The middle of a universal joint, linking two yokes at right angles through four bearing cups. Distances are from the joint's centre.

- Each cup holds 26 loose needles, 2 × 9.8 mm, in a race 18.730 to 18.743 mm across that ends 27.5 mm out. Radial play should be 0.03 to 0.06 mm before the cups are pressed into their yokes.
- This part must guide the needles' inner ends.
- Each cup's floor, 28 mm out, takes end thrust on a 12 mm pad. Total end play is 0.06 mm.
- A rubber lip, 17.4 mm free bore, runs 14.6 mm out and is pushed on from the tip.
- Grease enters through one cup's floor, where a 6 mm nipple end stands 1 mm proud, and must reach all four bearings.
- Peak load is 3.0 kN on each bearing, 22.4 mm out. The cups rock ±18° at 40 Hz.
- 20,000 a year.

Needles run directly on this part, so it needs a hard skin over a tough core: 16MnCr5, forged, turned, drilled and milled while soft, then carburised and ground.

The trunnions are 14.7 mm h5, which gives 0.03 to 0.05 mm of play. An undercut at each root lets the grinding wheel run out. Bending there is about 54 MPa (3.0 kN × 5.1 mm), so a 5 mm grease way through the middle costs little strength.

Two such ways cross at the centre and feed all four tips. A 7 mm well in each tip clears the nipple's end, and a slot 0.8 mm deep across the tip leads grease to the needles even when the tip bears on the cup's floor.

The seal runs on an 18 mm land. Its outer end tapers to 17 mm, so the lip rides up without folding, and its end face guides the needles.

The part in OpenSCAD (millimetres):

```openscad
/* Cross. */

$fn = 96;

CUP_FLOOR = 28;
RELIEF = 0.5;
TRUNNION_D = 14.7;
NEEDLE_L = 9.8;
END_PLAY = 0.06;
NEEDLE_PLAY = 0.4;
TIP_EDGE = 0.5;
// the grinding wheel's run-out at a trunnion's root
UNDERCUT = 0.2;
UNDERCUT_L = 1;
UNDERCUT_R = 0.4;
// the seal's lip runs here, and its end guides the needles
LAND_D = 18;
LAND_FROM = 13;
LAND_LEAD = 0.5;
LAND_LEAD_L = 1.5;
// forged middle of the cross
ARM_D = 20;
BODY_D = 29;
BODY_T = 21.5;
// grease ways
WAY_D = 5;
WELL_D = 7;
WELL_DEEP = 4;
SLOT_D = 6;
SLOT_DEEP = 0.8;
TRUNNION_TIP = CUP_FLOOR - END_PLAY / 2;
RACE_TO = CUP_FLOOR + RELIEF - 1;
LAND_TO = RACE_TO - NEEDLE_L - NEEDLE_PLAY;

r = TRUNNION_D / 2;
land = LAND_D / 2;
tip = TRUNNION_TIP;
well = TRUNNION_TIP - WELL_DEEP;
root = r - UNDERCUT;

// one arm along +x, drawn as (radius, distance from the centre)
module arm() {
    rotate([0, 90, 0])
        rotate_extrude()
            polygon(concat(
                [
                    [0, ARM_D / 3],
                    [ARM_D / 2, ARM_D / 3],
                    [ARM_D / 2, LAND_FROM],
                    [land, LAND_FROM],
                    [land, LAND_TO - LAND_LEAD_L],
                    [land - LAND_LEAD, LAND_TO]
                ],
                [
                    for (a = [270 : -7.5 : 180])
                        [root + UNDERCUT_R, LAND_TO + UNDERCUT_R] + UNDERCUT_R * [cos(a), sin(a)]
                ],
                [
                    [root, LAND_TO + UNDERCUT_L - 2 * UNDERCUT],
                    [r, LAND_TO + UNDERCUT_L],
                    [r, tip - TIP_EDGE],
                    [r - TIP_EDGE, tip],
                    [WELL_D / 2, tip],
                    [WELL_D / 2, well],
                    [0, well - 0.3 * WELL_D]
                ]
            ));
}

module cross_blank() {
    intersection() {
        sphere(d = BODY_D);
        cube([2 * BODY_D, 2 * BODY_D, BODY_T], center = true);
    }
    for (angle = [0, 90, 180, 270])
        rotate([0, 0, angle])
            arm();
}

difference() {
    cross_blank();

    // grease ways through both pairs of arms
    for (angle = [0, 90])
        rotate([0, 90, angle])
            cylinder(d = WAY_D, h = 2 * tip, center = true);

    // grease slots across the tips
    for (angle = [0, 90, 180, 270])
        rotate([0, 0, angle])
            translate([tip - SLOT_DEEP + SLOT_D / 2, 0, 0])
                cylinder(d = SLOT_D, h = BODY_T, center = true);
}
```
